A server rack's mains cord, 15 mm thick, comes in from behind and must be held so that a 50 N tug along it doesn't reach the plug. Two sheet covers with flat backs stand 180 mm apart between centres, each 58 wide, and this part spans them. Each cover has two M4 screws on its centre line; call the lower one's height 10, and the upper one is at 22. The cord runs front to back midway between them, below height 0, in a bought rubber-lined clamp. The clamp's flat lug needs a surface 9.8 mm above the cord's axis and an M5 thread 14.5 mm to one side, 18 mm ahead of this part's rear face. The covers are mounted separately and may be some tenths out. Dry indoor air; 500 a year.

A flat strip with one folded tab does the job, in 2 mm galvanised sheet: laser, one bend, and tumbling to take off the burrs, since hands and the cord come near it.

The strip is 200 long and 25 high, which covers both screws at each end. In the middle a tab 44 wide folds forward by 28 mm, with its underside at height 0 for the clamp. A 6.4 mm hole takes an M5 clinch nut, so the clamp is screwed on from below with one tool.

The tug bends the strip most beside the tab. Taken as hinged at the screws, it sees 25 N x 68 mm = 1,700 N·mm there, about 100 MPa in a 25 x 2 section. That is fair for this sheet, but leaves little for a much harder pull. The four screw holes are 5.5 mm, so the M4 screws find their threads when the covers are a little out.

The model, in CadQuery:

```python
"""Cord bar."""

import cadquery as cq

SIDES = (-1, 1)
SHEET = 2
PAIRS = (-180, 0, 180)
GUARD_SCREWS = (640, 652)
CORD_BAR_Z = (630, 659)
CORD_TAB = (44, 28)
CORD_SCREW = (14.5, -18)

(low, high), (wide, deep), x = CORD_BAR_Z, CORD_TAB, (PAIRS[1] - PAIRS[0]) / 2
height = high - low
bend = 2 * SHEET  # outside radius; the inside radius is SHEET

bar = (
    cq.Workplane("XY", origin=(0, -SHEET, bend))
    .box(2 * (x + 10), SHEET, height - bend, centered=(True, False, False))
)

# Section of bent sheet
tab = (
    cq.Workplane("YZ")
    .moveTo(-deep, 0)
    .lineTo(-bend, 0)
    .tangentArcPoint((0, bend), relative=False)
    .lineTo(0, height)
    .lineTo(-SHEET, height)
    .lineTo(-SHEET, bend)
    .tangentArcPoint((-bend, SHEET), relative=False)
    .lineTo(-deep, SHEET)
    .close()
    .extrude(wide / 2, both=True)
)

guard_holes = (
    cq.Workplane("XZ")
    .pushPoints([(s * x, z - low) for s in SIDES for z in GUARD_SCREWS])
    .circle(5.5 / 2)
    .extrude(SHEET)
)
cord_hole = cq.Workplane("XY").pushPoints([CORD_SCREW]).circle(6.4 / 2).extrude(SHEET)

result = bar.union(tab).cut(guard_holes).cut(cord_hole)
```
